An operator opens and shuts a needle valve by hand, often with gloves on. Your part is what the hand turns.

The datum is on the stem's axis, 3.5 mm below the stem's top. The stem is 5.97 mm and has a flat at the datum, 5 mm long and 2.5 mm from the axis. Shutting the valve takes up to 1 N m, and opening it needs three turns, during which the part must neither slip nor come off. It may also be knocked with 100 N. A gland nut ends 12 mm below the datum. A turning clamp passes beneath, so nothing may sweep more than 30 mm from the stem's axis. There should be no sharp or protruding fastener to catch a glove. Surroundings: indoor air. Quantity: 300 a year.

A plain cross bar gives a good grip in a small circle. At 40 mm long, 1 N m needs only 25 N at each end, and it sweeps less than 21 mm from the stem. It is 11 mm thick, so it clears the gland nut by 6.5 mm.

I turn it from 304 bar and drill the stem's hole across, 6 mm wide. The hole is blind and leaves 2 mm of metal over the stem's top. The drill's tip stops at that depth and an end mill cuts the floor flat, since a 118 degree point sunk to its full width there would leave only 0.2 mm.

An M4 x 12 socket screw goes in from one end of the bar, along its axis, and presses on the stem's flat; locking compound keeps it there. Its head sits in a 9 mm counterbore, 7 mm deep, and stays 1.5 mm below the bar's end. It also stays 1.5 mm off the counterbore's floor, so the screw always tightens on the flat. The ends are chamfered, and a shallow groove runs round the bar near each.

The part in FreeCAD (millimetres):

```python
"""Handle. The origin is the brief's datum; the stem lies along Y, its top toward +Y, and the bar along Z.

STEM_TOP and HANDLE_AT are measured along the stem from the middle of the valve's block.
"""

import FreeCAD as App
import Part
from FreeCAD import Vector

EDGE = 0.3  # broken edges
STEM_D = 6
STEM_TOP = 61.5
HANDLE_AT = 58
HANDLE_D = 11
HANDLE_L = 40
RING_FROM_END, RING_W, RING_DEPTH = 5, 0.6, 0.25
SCREW_D = 4
SCREW_ROOM_D, SCREW_ROOM_L = 9, 7


def rod(d, start, end):
    return Part.makeCylinder(d / 2, end - start, Vector(0, 0, start))


def rims(piece, *places):
    """The round edges at these (diameter, height) places."""
    circles = [e for e in piece.Edges if isinstance(e.Curve, Part.Circle)]
    return [
        e
        for e in circles
        for d, z in places
        if abs(2 * e.Curve.Radius - d) + (e.Curve.Center - Vector(0, 0, z)).Length < 0.001
    ]


def ring(d, hole, start, end):
    return rod(d, start, end).cut(rod(hole, start, end))


end = HANDLE_L / 2
handle = rod(HANDLE_D, -end, end)
for side in (-1, 1):
    z = side * (end - RING_FROM_END) - RING_W / 2
    handle = handle.cut(ring(HANDLE_D + 1, HANDLE_D - 2 * RING_DEPTH, z, z + RING_W))
handle = handle.cut(rod(SCREW_ROOM_D, end - SCREW_ROOM_L, end))
handle = handle.cut(rod(SCREW_D, 0, end))
stem = Part.makeCylinder(
    STEM_D / 2, HANDLE_D + STEM_TOP - HANDLE_AT, Vector(0, -HANDLE_D, 0), Vector(0, 1, 0)
)
handle = handle.cut(stem)
handle = handle.makeChamfer(EDGE, rims(handle, (HANDLE_D, -end), (HANDLE_D, end), (SCREW_ROOM_D, end)))

result = handle
Part.show(result)
```
